This is the fixed frame of a small two-arm picking robot, 150 a year, and everything is measured from the midpoint between its drives on the front face. Two gearboxes sit at 93.5 mm either side (flange 109 x 7, pilot 90, sixteen M4 on a 101 circle); six M12 screws come from a machine frame 126.5 above, at 101 either side, 15 and 38 forward, and at 128, 38 forward; behind, four end stops with 16 mm pilots and M12 screws sit at (±111.5, 79.5) and (±37.5, -44.5), each pushed with up to 7 kN, 33 behind the back face. Levelling rods pivot at (-131, 93.5), in front and on a post behind, and another rod, 15 thick and centred 10.3 behind the front face, swings to 60.5 from the left drive's axis, below and to the left, where a 4 mm rubber strip must meet it.

The frame's screws lie in front of the plate and the stops behind it, so the plate needs a shelf forward. I mill plate and two lugs from one block of 6061, which avoids a bolted joint in the path of every load. The lugs are 22 thick, so an M12 thread has 1.8 diameters, and blend into the plate with 6.5 mm fillets.

The plate is 20 thick. Behind the 7 mm gearbox seat this leaves 13 mm for the M4 threads, and it sinks the M12 stop screws' heads in 12.5 mm recesses. Each stop gets a pilot bore and a dowel hole, so that it cannot turn.

The lower corners are round about the drives at 67.5. On the left one the rod needs room: behind a 1.5 mm lip I cut it back to 56.5, which is the rubber's 4 mm under the rod and leaves 1.5 mm to the gearbox's seat.

CAD program (CadQuery, mm):

```python
"""Head plate."""

from math import asin, atan2, copysign, cos, degrees, hypot, radians, sin
import cadquery as cq


def polar(radius, angle, centre=(0, 0)):
    return centre[0] + radius * cos(radians(angle)), centre[1] + radius * sin(radians(angle))


def beside(along, right, angle, centre=(0, 0)):
    """So far along a direction, and so far to the right of it."""
    return polar(right, angle - 90, polar(along, angle, centre))


def circle_of(count, radius, start=0, centre=(0, 0)):
    return [polar(radius, start + 360 * k / count, centre) for k in range(count)]


def both_sides(*points):
    return [(side * x, y) for x, y in points for side in (-1, 1)]


DRIVE_X = 93.5
DRIVES = both_sides((DRIVE_X, 0))
ARM_L = 210
LEG_OUT = (-37.5, 93.5)
ARM_DOWN = 80.5  # degrees that an arm points below the outward horizontal when its lower stop is pushed home
LEAD = 0.5
PITCH = {3: 0.5, 4: 0.7, 5: 0.8, 6: 1, 12: 1.75, 20: 1, 25: 1.5}
CLEAR = {3: 3.4, 4: 4.5, 5: 5.5, 6: 6.6, 12: 13}
DOWEL_SEAT = 5.98
DOWEL_DEPTH = 6
HEAD_W, HEAD_TOP, HEAD_T = 322, 126.5, 20
HEAD_R = HEAD_W / 2 - DRIVE_X
SEAT_D, SEAT_DEPTH, PILOT_D = 110, 7, 90
FLANGE_HOLES = [point for drive in DRIVES for point in circle_of(16, 50.5, centre=drive)]
STOP_HIGH, STOP_LOW = (111.5, 79.5), (37.5, -44.5)
STOPS = both_sides(STOP_HIGH, STOP_LOW)
STOP_BORE_D, STOP_BORE_DEPTH = 20, 12.5
ANCHOR = (-DRIVE_X + LEG_OUT[0], LEG_OUT[1])
SPARE_ANCHOR, SPARE_DEPTH = (-ANCHOR[0], ANCHOR[1]), 14
SPOT_D, SPOT_DEPTH = 15.4, 4
OPTION_M6 = both_sides((30, 89), (30, 24.5))  # these three patterns are for the optional rotary axis
OPTION_M5 = [(0, 36), *both_sides((45, 36))]
OPTION_PINS, OPTION_PIN_D, OPTION_PIN_DEPTH = both_sides((22.5, 36)), 5, 12
EDGE_HOLES, EDGE_HOLE_D, EDGE_HOLE_DEPTH = both_sides((152, 56)), 8, 6
MARKS, MARK_D, MARK_DEPTH = both_sides((69.5, 56)), 1.5, 3
RELIEF_R, RELIEF_LIP, RELIEF_ANGLES, RELIEF_RUN = SEAT_D / 2 + 1.5, 1.5, (190, 250), 70
LUG_X, LUG_W, LUG_REACH, LUG_T, LUG_FILLET, LUG_CORNER = 114, 54, 52, 22, 6.5, 13
LUG_HOLES = both_sides((LUG_X - 13, -15), (LUG_X - 13, -38), (LUG_X + 14, -38))  # tapped M12 for the machine's frame
ABSORBER_STROKE = 8
BUTTON_HOME = 27  # from a stop's M12 screw to the button that the arm strikes, when it is pushed home
BLOCK_PILOT_D = 16
BLOCK_SEAT = 3.2
BLOCK_DOWEL = (12.5, 10.5)
ARM_H = 65
ELBOW_DROP = 21.5
ARM_SKEW = degrees(asin(ELBOW_DROP / ARM_L))
NOSE_FACE = 8


def meeting(stop, face, stroke):
    """The direction of a face that lies this far ahead of the right drive's axis, when it has this stroke left on the stop's absorber."""
    x, z = stop[0] - DRIVE_X, stop[1]
    return degrees(atan2(z, x) - copysign(asin((face + BUTTON_HOME + stroke) / hypot(x, z)), z))


NOSE_ANGLE = meeting(STOP_LOW, NOSE_FACE, 0) + ARM_DOWN - ARM_SKEW
HIGH_AIM, LOW_AIM = meeting(STOP_HIGH, ARM_H / 2, ABSORBER_STROKE / 2) + 90, meeting(STOP_LOW, NOSE_FACE, ABSORBER_STROKE / 2) - 90
STOP_AIMS = [180 - HIGH_AIM, HIGH_AIM, 180 - LOW_AIM, LOW_AIM]
STOP_DOWELS_AT = [beside(*BLOCK_DOWEL, aim, stop) for stop, aim in zip(STOPS, STOP_AIMS)]
ZERO_D, ZERO_DEPTH, ZERO_ARM, ZERO_REACH, ZERO_ANGLE = 8, 7, 70, 56, NOSE_ANGLE + 2
ZERO_HOLES = both_sides(polar(ZERO_REACH, ZERO_ANGLE + ARM_SKEW - ZERO_ARM, (DRIVE_X, 0)))
BUSH_BORE = 8
SLEEVE_PILOT = 3
ANCHOR_POST_Y = (11, 32)
ANCHOR_SCREWS, ANCHOR_DOWELS = [both_sides((x, sum(ANCHOR_POST_Y) / 2)) for x in (21.5, 10)]
ANCHOR_SCREWS_AT, ANCHOR_DOWELS_AT = [[(ANCHOR[0] + x, ANCHOR[1] + y) for x, y in holes] for holes in (ANCHOR_SCREWS, ANCHOR_DOWELS)]
ANCHOR_THREAD, ANCHOR_SEAT = 12.5, SLEEVE_PILOT + 1


def drill_depth(size, thread):
    return thread + 3 * PITCH[size]


def hole(plane, points, diameter, depth):
    return cq.Workplane(plane).pushPoints(points).circle(diameter / 2).extrude(-depth)


def tapped(plane, points, size, thread):
    """A blind tapped hole at each of the points."""
    return hole(plane, points, size, thread).union(hole(plane, points, size - PITCH[size], drill_depth(size, thread)))


def seat(plane, points, diameter, depth, lead=LEAD):
    """A bore with a lead-in."""
    r = diameter / 2
    bore = (
        cq.Workplane("XZ")
        .polyline([(0, 0), (r + lead, 0), (r, -lead), (r, -depth), (0, -depth)])
        .close()
        .revolve(360, (0, 0, 0), (0, 1, 0))
        .val()
    )
    return cq.Workplane(plane).pushPoints(points).eachpoint(lambda loc: bore.moved(loc), useLocalCoordinates=True)


def face_at(z, side=1):
    """A face that looks along +z or -z. One that looks along -z has its y reversed."""
    return cq.Plane(origin=(0, 0, z), xDir=(1, 0, 0), normal=(0, 0, side))


def seen_from(side, points):
    return [(x, side * y) for x, y in points]


def head_outline():
    return (
        cq.Workplane("XY")
        .box(HEAD_W, HEAD_TOP + HEAD_R, HEAD_T, centered=(True, False, False))
        .translate((0, -HEAD_R, -HEAD_T))
        .edges("|Z and <Y")
        .fillet(HEAD_R)
    )


def lugs(plane):
    """The lugs and their blends into the plate."""
    strip = cq.Workplane(plane).center(0, HEAD_T / 4).rect(HEAD_W - 4 * LEAD, HEAD_T / 2).extrude(-LUG_T)
    blend_x = LUG_X + LUG_W / 2 + 1
    return (
        cq.Workplane(plane)
        .pushPoints(both_sides((LUG_X, -LUG_REACH / 2)))
        .rect(LUG_W, LUG_REACH)
        .extrude(-LUG_T)
        .union(strip)
        .edges("|Y and >Z")
        .fillet(LUG_CORNER)
        .edges("|Y")
        .edges(cq.selectors.BoxSelector((-blend_x, HEAD_TOP - LUG_T, -1), (blend_x, HEAD_TOP, 1)))
        .fillet(LUG_FILLET)
    )


def corner_line(radius, run):
    """Round the left drive: an arc's ends and middle, and a tangent that runs on from each end."""
    centre, (start, end) = (-DRIVE_X, 0), RELIEF_ANGLES
    return [beside(radius, run, start, centre), *[polar(radius, angle, centre) for angle in (start, (start + end) / 2, end)], beside(radius, -run, end, centre)]


def corner_band(plane, width, run):
    """A band on the floor of the long rod's relief."""
    inner, outer = corner_line(RELIEF_R, run), corner_line(RELIEF_R + width, run)
    return (
        cq.Workplane(plane)
        .moveTo(*inner[1])
        .lineTo(*inner[0])
        .lineTo(*outer[0])
        .lineTo(*outer[1])
        .threePointArc(outer[2], outer[3])
        .lineTo(*outer[4])
        .lineTo(*inner[4])
        .lineTo(*inner[3])
        .threePointArc(inner[2], inner[1])
        .close()
    )


top = cq.Plane(origin=(0, HEAD_TOP, 0), xDir=(1, 0, 0), normal=(0, 1, 0))
front, back = face_at(0), face_at(-HEAD_T, -1)

head = (
    head_outline()
    .edges("<Z or (>Z and (not >Y))")
    .chamfer(LEAD)
    .union(lugs(top))
    .cut(hole(top, LUG_HOLES, 12, LUG_T))
    .cut(hole(front, DRIVES, SEAT_D, SEAT_DEPTH))
    .cut(seat(face_at(-SEAT_DEPTH), DRIVES, PILOT_D, HEAD_T))
    .cut(hole(front, FLANGE_HOLES, 4, HEAD_T))
    .cut(hole(front, [ANCHOR], BUSH_BORE, SPOT_DEPTH + ANCHOR_SEAT))
)
for points, diameter, depth in (
    (STOPS, CLEAR[12], HEAD_T), (STOPS, STOP_BORE_D, STOP_BORE_DEPTH),
    ([ANCHOR, SPARE_ANCHOR], SPOT_D, SPOT_DEPTH), ([ANCHOR], 6, HEAD_T), ([SPARE_ANCHOR], BUSH_BORE, SPARE_DEPTH),
    (OPTION_M6, CLEAR[6], HEAD_T), (OPTION_M5, CLEAR[5], HEAD_T), (OPTION_PINS, OPTION_PIN_D, OPTION_PIN_DEPTH),
    (EDGE_HOLES, EDGE_HOLE_D, EDGE_HOLE_DEPTH), (MARKS, MARK_D, MARK_DEPTH),
):
    head = head.cut(hole(front, points, diameter, depth))

result = (
    head.cut(corner_band(face_at(-RELIEF_LIP), HEAD_R, RELIEF_RUN).extrude(-HEAD_T))
    .cut(seat(back, seen_from(-1, STOPS), BLOCK_PILOT_D, BLOCK_SEAT))
    .cut(seat(back, seen_from(-1, ZERO_HOLES), ZERO_D, ZERO_DEPTH))
    .cut(tapped(back, seen_from(-1, ANCHOR_SCREWS_AT), 6, ANCHOR_THREAD))
    .cut(seat(back, seen_from(-1, ANCHOR_DOWELS_AT + STOP_DOWELS_AT), DOWEL_SEAT, DOWEL_DEPTH + 0.5, 0.3))
)
```
